This cover encloses an indoor drone's electronics and must lift off with every lead still connected, once the cage round the drone is off. From the middle of the guard's top face, nose toward −y and left, as you face it, toward −x, it starts above a plate at z 12 mm. A 65 mm square lidar rises through its top to z 112, its plug leaving aft at z 66. Inside lies a 101.6 mm square computer board, turned 45°, underside at z 22; its sockets face rear left and its blower front left. Threaded posts end at (±79, 0, 24). A data radio left of the lidar fills x −61.5 to −35.5 and y ±16, from z 52 to 63. A bulkhead in the nose, 47.6 mm wide and 52 mm over its feet below z 20, carries a gimbal camera, has threaded M3 holes in its sides at y −71.5, z 49, and slides out forward. Antenna jacks on 12 mm square pads stand at (±22.5, 64.3, 45), pointing outward and aft, 52° from the x axis. Leads from a safety board come in at the right tip, below z 22, and from a lamp dimmer at the rear tip, below z 24. The cover carries only itself in the rotors' draught. Forty are built yearly.

Nothing hangs on the cover, so 1 mm of PA12 is enough. Sintering makes its facets, duct and slots in one piece, and 40 a year would not pay for a mould.

The plan follows the turned board: a square of 121 mm on its corner, with the tips cut at 151 mm. A nose covers the bulkhead and a ridged hood covers most of the lidar's plug. The top opening is 71 mm, which leaves 3 mm round the lidar.

To lift off a wired drone, every slot for a jack, plug or lead runs down to the lower edge. Two 3 mm ears rest on the posts, and two screws sunk in the nose's cheeks enter the bulkhead. The nose is open in front, so the bulkhead can leave without the cover.

A duct starts 1 mm from the blower's edge and leads its hot air to nine slots in the front left wall. Matching slots at the front right let air in. As the cover lifts, the duct's upright inner corner passes the radio. Left sharp, at (−57.1, −16.1), it would clear the radio by only 0.1 mm, less than sintering holds, so it has a 0.7 mm chamfer, which opens the gap to 0.6 mm.

The part in CadQuery (millimetres):

```python
"""Body shell."""

import math
import cadquery as cq

M3_HOLE = 3.2
PRINT_PLAY = 0.2  # added to holes and slots in printed pieces
BOARD_T = 1.6
NODE = 79  # from the middle to each threaded post
CARRIER_Z, CARRIER_T = 8, 4
CARRIER_TOP = CARRIER_Z + CARRIER_T
WALL = 1  # the shell is a cover, and carries only itself
BODY_TIP, BODY_TIP_HALF, EAVE_Z, ROOF_Z, ROOF_HALF = 75.3, 10.5, 60, 84, 37
LIDAR_OPENING = 71
NOSE_ROOT, NOSE_END, NOSE_Z, NOSE_BEVEL = (36, -50), (25.5, -82), 77, 3
HOOD_ROOT, HOOD_END, HOOD_Z = (35.5, 43), (12, 74), 68
RIDGE_R, RIDGE_ROOT_Z = 11, 76
BULKHEAD_Y, BULKHEAD_T = -73.5, 2  # carries the gimbal
MOUNT_HALF = 23.8
SHELL_SCREW, SHELL_PAD_D = (26.5, -71.5, 49), 9  # sunk in each cheek of the nose
LEDGE, LEDGE_Z = (-45, -8, 1.8), 50  # on the rear left wall: from and to along the board's edge, width
EAR_R, EAR_T, EAR_POST = 4.5, 3, 12  # each ear lies on a threaded post
EAR_Z = CARRIER_TOP + EAR_POST
HORN, PLUG_SLOT = 2.5, 14  # the hood's cheeks run on past its end, which is slotted for the lidar's plug
VENT_W, VENT_PITCH, VENT_COUNT = 2.6, 6, 6
EXHAUST_PITCH, EXHAUST_COUNT, DUCT_WALL = 4, 9, 1.2
DUCT_CHAMFER = 0.7  # on the duct's upright corner that passes the data radio as the cover lifts
COMPUTER = 101.6
COMPUTER_SPACER = 10
COMPUTER_Z = CARRIER_TOP + COMPUTER_SPACER
COOLER_H = 18
OUTLET = (-9, 29)
LAN_AT = (5, 8)  # Ethernet socket: along the board's edge, above its underside
PORT_WINDOW, PORT_H, LATCH_ROOM = (-6, 33), 14.5, (22, 24)  # along the board's edge; above its underside; for a finger at the latch
LIDAR_POST = 25
LIDAR_PLATE_T = 3
LIDAR_PLATE_Z = COMPUTER_Z + BOARD_T + LIDAR_POST
LIDAR_Z = LIDAR_PLATE_Z + LIDAR_PLATE_T
LIDAR_PLUG_Z = 14.3
BLADE_AT, BLADE_HEADING = (22.5, 64.3, 45), 52  # middle of the jack pad's outer face
BRIDGE_PAD = 12
GIMBAL_AT = (0, -108, 49)
BASE = (49, 40)
SIDES = (0, 90, 180, 270)


def polar(radius, angle):
    return radius * math.cos(math.radians(angle)), radius * math.sin(math.radians(angle))


def facing(origin, direction):
    """A place on an upright face, with x up and z along the horizontal direction."""
    return cq.Location(cq.Plane(cq.Vector(*origin), cq.Vector(0, 0, 1), cq.Vector(*direction)))


def turned(angle, origin=(0, 0, 0)):
    return cq.Location(cq.Vector(*origin), cq.Vector(0, 0, 1), angle)


SHELL_SEATS = [facing((s * MOUNT_HALF, *SHELL_SCREW[1:]), (s, 0, 0)) for s in (1, -1)]
BLADE_SEATS = [facing((s * BLADE_AT[0], *BLADE_AT[1:]), (s * polar(1, BLADE_HEADING)[0], polar(1, BLADE_HEADING)[1], 0)) for s in (1, -1)]
COMPUTER_AT = turned(45, (0, 0, COMPUTER_Z))


def rod(diameter, z0, z1, at=cq.Location()):
    return cq.Workplane(origin=(0, 0, z0)).circle(diameter / 2).extrude(z1 - z0).val().moved(at)


def block(x0, x1, y0, y1, z0, z1, at=cq.Location()):
    return cq.Workplane().box(x1 - x0, y1 - y0, z1 - z0, centered=False).translate((x0, y0, z0)).val().moved(at)


def faceted(faces, inset):
    """The solid behind flat faces, each given by three corners, less inset all round."""
    solid = cq.Workplane(obj=block(-200, 200, -200, 200, CARRIER_TOP - inset, ROOF_Z - inset))
    for face in faces:
        a, b, c = (cq.Vector(*corner) for corner in face)
        normal = (b - a).cross(c - a)
        outward = normal if normal.dot(a - cq.Vector(0, 0, EAVE_Z / 2)) > 0 else normal * -1
        behind = cq.Workplane(cq.Plane(a, b - a, outward)).workplane(offset=-inset).rect(1000, 1000).extrude(-1000)
        solid = solid.intersect(behind)
    return solid


def upright(a, b):
    return (*a, 0), (*b, 0), (*b, 1)


def body_form(inset):
    """A square on its corner with a faceted roof, the nose in front and the ridged hood behind."""
    eave, next_eave, roof = (BODY_TIP, BODY_TIP_HALF, EAVE_Z), (BODY_TIP_HALF, BODY_TIP, EAVE_Z), (ROOF_HALF, ROOF_HALF, ROOF_Z)
    quarter = [upright(eave[:2], (BODY_TIP, 0)), upright(eave[:2], next_eave[:2]), (eave, roof, (BODY_TIP, 0, EAVE_Z)), (eave, next_eave, roof)]
    main = [[(turned(side) * cq.Location(cq.Vector(*corner))).toTuple()[0] for corner in face] for side in SIDES for face in quarter]
    nose = [upright((0, 10), (1, 10)), upright((0, NOSE_END[1]), NOSE_END), ((0, -ROOF_HALF, ROOF_Z), (1, -ROOF_HALF, ROOF_Z), (0, NOSE_END[1], NOSE_Z))]
    hood = [upright((0, -10), (1, -10)), upright((0, HOOD_END[1]), HOOD_END), ((0, ROOF_HALF, ROOF_Z), (1, ROOF_HALF, ROOF_Z), (0, HOOD_END[1], HOOD_Z))]
    for s in (1, -1):
        root, end = (s * NOSE_ROOT[0], NOSE_ROOT[1]), (s * NOSE_END[0], NOSE_END[1])
        nose += [upright(root, end), upright(root, (root[0], 0)), ((*end, NOSE_Z - NOSE_BEVEL), (end[0] - s * NOSE_BEVEL, end[1], NOSE_Z), (*root, ROOF_Z - 2 - NOSE_BEVEL))]
        root, end = (s * HOOD_ROOT[0], HOOD_ROOT[1]), (s * HOOD_END[0], HOOD_END[1])
        hood += [upright(root, end), upright(root, (root[0], 0))]
    ridge_start, ridge_end = LIDAR_OPENING / 2 - inset, HOOD_END[1] + inset
    ridge = (
        cq.Workplane("XZ", origin=(0, ridge_start, RIDGE_ROOT_Z))
        .circle(RIDGE_R - inset)
        .workplane(offset=ridge_start - ridge_end)
        .center(0, HOOD_Z - RIDGE_ROOT_Z)
        .circle(RIDGE_R - inset)
        .loft()
    )
    return faceted(main, inset).union(faceted(nose, inset)).union(faceted(hood, inset)).union(ridge)


side_wall, jack_slot = (BODY_TIP + BODY_TIP_HALF) * math.sqrt(0.5), BRIDGE_PAD / 2 + 2 * PRINT_PLAY
shell = (
    body_form(0)
    .cut(body_form(WALL))
    .cut(block(-LIDAR_OPENING / 2, LIDAR_OPENING / 2, -LIDAR_OPENING / 2, LIDAR_OPENING / 2, EAVE_Z, ROOF_Z + 10))
    # the nose is open in front of the gimbal's mount, under an overhanging roof
    .cut(block(-NOSE_ROOT[0], NOSE_ROOT[0], NOSE_END[1] - 1, BULKHEAD_Y - BULKHEAD_T, CARRIER_TOP, GIMBAL_AT[2] - BASE[1] / 2 - 4))
    .cut(block(WALL - NOSE_END[0], NOSE_END[0] - WALL, NOSE_END[1] - 1, NOSE_END[1] + WALL + 0.5, CARRIER_TOP, NOSE_Z - NOSE_BEVEL - 0.5))
)

pad_form = body_form(WALL / 2)
for seat in SHELL_SEATS:
    shell = (
        shell.union(pad_form.intersect(rod(SHELL_PAD_D, 0, 10, seat)))
        .cut(rod(M3_HOLE + PRINT_PLAY, 0, 10, seat))
        .cut(rod(6.2, SHELL_SCREW[0] - MOUNT_HALF, 10, seat))
    )

for side in (0, 180):
    post = turned(side) * cq.Location(cq.Vector(NODE, 0, 0))
    shell = (
        shell.union(block(BODY_TIP - WALL, NODE, -EAR_R, EAR_R, EAR_Z, EAR_Z + EAR_T, turned(side)))
        .union(rod(2 * EAR_R, EAR_Z, EAR_Z + EAR_T, post))
        .cut(rod(M3_HOLE + PRINT_PLAY, EAR_Z, EAR_Z + EAR_T, post))
    )

for s in (1, -1):  # horns
    root = (s * HOOD_END[0], HOOD_END[1])
    corners = [(root[0] + s * x, root[1] + y) for x, y in ((-WALL, -1), (0.7, -1), (-0.2, HORN), (-WALL, HORN))]
    shell = shell.union(cq.Workplane(origin=(0, 0, EAVE_Z)).polyline(corners).close().extrude(HOOD_Z - EAVE_Z))

# every way for a lead, plug or jack is open to the rim, so that the shell lifts off the wired drone once the cage is off
for seat in BLADE_SEATS:
    shell = shell.cut(block(CARRIER_TOP - BLADE_AT[2], jack_slot, -jack_slot, jack_slot, -5, 2, seat))
shell = (
    shell.cut(block(BODY_TIP - 3, BODY_TIP + 1, -9, 9, CARRIER_TOP, EAR_Z - 2))  # safety board
    .cut(block(-9.5, 9.5, BODY_TIP - 4, BODY_TIP + 1, CARRIER_TOP, EAR_Z))  # dimmer
    .cut(block(-PLUG_SLOT / 2, PLUG_SLOT / 2, HOOD_END[1] - 2 * WALL, BODY_TIP + 1, CARRIER_TOP, LIDAR_Z + LIDAR_PLUG_Z))  # lidar
    .cut(rod(16.5, -2 * WALL, WALL, facing((0, HOOD_END[1], LIDAR_Z + LIDAR_PLUG_Z), (0, 1, 0))))
    .cut(block(*PORT_WINDOW, COMPUTER / 2, side_wall + 1, -COMPUTER_SPACER, PORT_H, COMPUTER_AT))  # Ethernet and USB sockets
    .cut(block(LAN_AT[0] - LATCH_ROOM[0] / 2, LAN_AT[0] + LATCH_ROOM[0] / 2, COMPUTER / 2, side_wall + 1, 0, LATCH_ROOM[1], COMPUTER_AT))
    .union(block(*LEDGE[:2], side_wall - WALL / 2, side_wall + LEDGE[2], LEDGE_Z - COMPUTER_Z - 1.5, LEDGE_Z - COMPUTER_Z, COMPUTER_AT))
    # a duct takes the blower's air from the board's edge to its vent
    .union(block(WALL / 2 - side_wall, -COMPUTER / 2 - 1, *OUTLET, BOARD_T, COOLER_H, COMPUTER_AT))
    .cut(block(WALL - side_wall, -COMPUTER / 2 - 1, OUTLET[0] + DUCT_WALL, OUTLET[1] - DUCT_WALL, BOARD_T + DUCT_WALL, COOLER_H - DUCT_WALL, COMPUTER_AT))
)
duct_corner = COMPUTER_AT * turned(45, (-COMPUTER / 2 - 1, OUTLET[1], 0))
shell = shell.cut(block(-DUCT_CHAMFER * math.sqrt(0.5), 1, -1, 1, BOARD_T - 1, COOLER_H + 1, duct_corner))  # chamfer beside the radio

for heading, lean in ((225, 20), (315, -20)):  # vents over the front eaves; below them the exhaust on the left and an intake on the right
    wall = cq.Plane(cq.Vector(*polar(side_wall, heading), EAVE_Z), cq.Vector(*polar(1, heading + 90), 0), cq.Vector(*polar(1, heading), 0))
    low = COMPUTER_Z + (BOARD_T + COOLER_H) / 2 - EAVE_Z
    vents = cq.Workplane(wall).center(0, 4.5).rarray(VENT_PITCH, 1, VENT_COUNT, 1).slot2D(13, VENT_W, 90 + lean).extrude(-7)
    exhaust = (
        cq.Workplane(wall)
        .center(-math.copysign(sum(OUTLET) / 2, lean), low)
        .rarray(EXHAUST_PITCH, 1, EXHAUST_COUNT, 1)
        .slot2D(13, VENT_W, 90)
        .extrude(-7)
    )
    shell = shell.cut(vents).cut(exhaust)

result = shell
```
